A torch is clamped by a hinged jaw, which an M6 eye bolt and a hand nut pull shut. This part sits on the bolt between nut and jaw.

The jaw ends in a fork with a 6.8 mm slot for the bolt. Round the slot is a 90 degree countersink, 9.4 mm wide at the fork's face, which is your zero. Depending on the torch, the bolt stands up to 15 degrees skew to the fork, within the slot's plane, and must not be bent.

A compression spring, 8.2 mm inside, 10.4 outside and 31 long when free, pushes your part into its seat while the torch is being set. It must never be squeezed below 12 mm. After that the nut clamps hard through your part, with about 1.2 kN. The nut's face is 16 mm across. The welder opens it many times a day, amid spatter. Make 200 a year.

A skew bolt calls for a ball seat. I turn the sleeve from 11SMnPb30 and zinc it, with a nose of 6 mm radius. In a 90 degree countersink the ball touches on a circle of 8.5 mm, at any angle the bolt takes, so the bolt is only pulled.

The nose reaches 1 mm into the seat. Behind it the ball ends in a shoulder about 11 mm across and 1.6 mm above the face, on which the spring rests. From there a tube of 7.8 mm runs up inside the spring. The 6.2 mm bore slides freely on the bolt and keeps the sleeve in line with it.

The tube ends 16 mm above the fork. The nut meets it there, while the spring still has 14.4 mm, so the spring never goes solid and the clamping force passes through steel. The tube's 17.6 mm² carry 1.2 kN at 68 MPa.

The part in CadQuery (millimetres):

```python
"""Spring sleeve."""

import math
import cadquery as cq

BALL_R, BALL_SEAT, BALL_NOSE = 6, 9.4, 1  # the sleeve's ball nose sits in a countersink in the fork, so that the bolt pulls straight at any opening
BALL_Z = BALL_R * math.sqrt(2) - BALL_SEAT / 2

SLEEVE_L, SLEEVE_FLANGE = 16, 1.6

ball = cq.Workplane("XY").sphere(BALL_R).translate((0, 0, BALL_Z))
flange = (
    cq.Workplane("XY", origin=(0, 0, -BALL_NOSE))
    .circle(3 * BALL_R / 2)
    .extrude(BALL_NOSE + SLEEVE_FLANGE)
    .intersect(ball)
)
sleeve = cq.Workplane("XY").circle(3.9).extrude(SLEEVE_L).faces(">Z").edges().chamfer(0.2)

result = flange.union(sleeve).faces(">Z").workplane(origin=(0, 0, SLEEVE_L)).hole(6.2)
```
